At the rear end of a sliding boom tube, two ears hold the 20 mm pin of a roller 52 mm in diameter and 60 mm long, which runs under the top wall of the tube around it. Taking the roller's axis as datum, the sliding tube, 80 mm square with 6 mm walls and a plate flush in its end, finishes 28 mm ahead, with its centre 19 mm lower; the surrounding tube has a 90 mm square bore on the same centre, and with the boom drawn in a cross plate stands 30 mm behind the axis. The top wall presses the roller down with up to 10 kN, the pin must not turn or walk out, and 160 ears are needed a year.

Each ear takes 5 kN downward, 28 mm behind its weld. An 8 mm plate of S355, 50 mm high at the weld, bends at 5,000 × 28 / (8 × 50² / 6) = 42 MPa. It is laser-cut, and the 20 mm hole is reamed in line with its partner after welding, so that the roller runs true.

The ears stand 62 mm apart, 1 mm clear of the roller at each end. Their outer faces are then 78 mm apart, which leaves 6 mm to the surrounding tube on either side and lets them butt against the sliding tube's end.

The outline follows the load. It tapers to the rear and keeps about 14 mm of metal under the hole, where the pin presses, but only 6 mm above it. The top edge stays 10 mm below the wall that the roller runs on. The rear edge is 18 mm behind the axis, clear of the cross plate.

There is no room for washers outside, so an M4 thread runs from the rear edge into the pin's hole for a set screw.

The model, in OpenSCAD:

```openscad
// Tail ear. x points ahead, toward the sliding tube, y up, and z through the plate; the roller's axis stands at x = -178, y = 179.

$fn = 96;

PIN = 20;
WALL_T = 8;
BOOM_Z = 160;
MIDDLE = 100;
BOOM_WALL = 5;
INNER_TAIL = -150;
RUNNER_D = 52;
TAIL_RUNNER_Y = -178;

TAIL_RUNNER = [TAIL_RUNNER_Y, BOOM_Z + MIDDLE / 2 - BOOM_WALL - RUNNER_D / 2];
TAIL_EAR_R = 18;

TOP_R = 8;
BOTTOM_R = 10;
eps = 0.01;

function arc(centre, radius, start, end, steps = 32) =
    [for (k = [0:steps])
        let (a = start + (end - start) * k / steps)
        centre + radius * [cos(a), sin(a)]];

module outline() {
    z = TAIL_RUNNER[1];
    back = TAIL_RUNNER[0] - TAIL_EAR_R;
    low = z - TAIL_EAR_R;

    // angle between the back edge and the sloping lower edge
    turn = atan2(INNER_TAIL - back, low - (z - 34));

    polygon(concat(
        [[INNER_TAIL, z - 34], [INNER_TAIL, z + 16]],
        arc([back + TOP_R, z + 16 - TOP_R], TOP_R, 90, 180),
        arc([back + BOTTOM_R, low + BOTTOM_R * tan(turn / 2)], BOTTOM_R, 180, 180 + turn)
    ));
}

difference() {
    linear_extrude(WALL_T)
        difference() {
            outline();
            translate(TAIL_RUNNER) circle(d = PIN);
        }

    // Hole from the back edge into the pin's bore
    translate([TAIL_RUNNER[0] - TAIL_EAR_R - eps, TAIL_RUNNER[1], WALL_T / 2])
        rotate([0, 90, 0])
            cylinder(d = 4, h = TAIL_EAR_R + eps);
}
```
